- Link that joins a floor bracket to the side of a transformer cabinet, so that the customer can drill for the bracket once the cabinet stands in place.
- Heights are from the floor; everything is centred on one vertical line.
- Above: one M6 screw in the cabinet's side, 129 high. The side is flat and begins 94 high.
- Below: the bracket's upright leg, 40 wide, 5 thick and 75 high, takes two M8 bolts, 20 and 56 high. It stands against the link's outer face, and the link's inner face lies in the plane of the cabinet's side.
- The bracket must sit flat on the floor.
- Load: the cabinet's feet are its main anchorage. This link only steadies it, and should outlast the M6 screw (20 mm² of thread).
- Used on left and right, in a dry plant room, 900 a year.

All three fixings lie on one plane, so the link can be a flat plate without a bend. It is laser-cut from 5 mm S235, tumbled and zinc plated. Being symmetrical, it fits either side of the cabinet.

It is 40 wide, the same as the bracket, and 139 long. The lower end stops 4 mm above the floor, so an uneven spot can't lift the bracket through it. The upper end runs 14 mm past the screw.

The holes are 9 mm for the two M8 bolts and 6.6 for the M6 screw. The weakest section is across an M8 hole: (40 − 9) × 5 = 155 mm². At 235 MPa that holds 36 kN in a straight pull, well beyond what 20 mm² of screw thread can carry, so the screw remains the limit in that direction.

A sideways push on the cabinet bends the plate instead, over the 73 mm between the screw and the upper M8 bolt. Across that bolt's hole the section modulus is 31 × 5² / 6 = 129 mm³, which yields at 30 N·m, or about 0.4 kN at the screw. Here the link does not outlast the screw. The feet must therefore be anchored to take sideways pushes, and the link can't be counted on for them.

The model, in OpenSCAD:

```openscad
// Anchor strap. Flat link from a side screw down to the bracket.
// z = 0 is its lower end, which hangs STRAP_Z0 above the floor.

$fn = 96;

CLEAR_6 = 6.6;
CLEAR_8 = 9;
SIDE_SCREW_Z = 129;
BRACKET_W = 40;
BRACKET_T = 5;
BRACKET_BOLT_ZS = [20, 56];
STRAP_Z0 = 4;
STRAP_Z1 = 143;

module strap() {
    rotate([90, 0, 90])
        linear_extrude(BRACKET_T)
            difference() {
                translate([-BRACKET_W / 2, 0])
                    square([BRACKET_W, STRAP_Z1 - STRAP_Z0]);
                for (z = BRACKET_BOLT_ZS)
                    translate([0, z - STRAP_Z0])
                        circle(d = CLEAR_8);
                translate([0, SIDE_SCREW_Z - STRAP_Z0])
                    circle(d = CLEAR_6);
            }
}

strap();
```
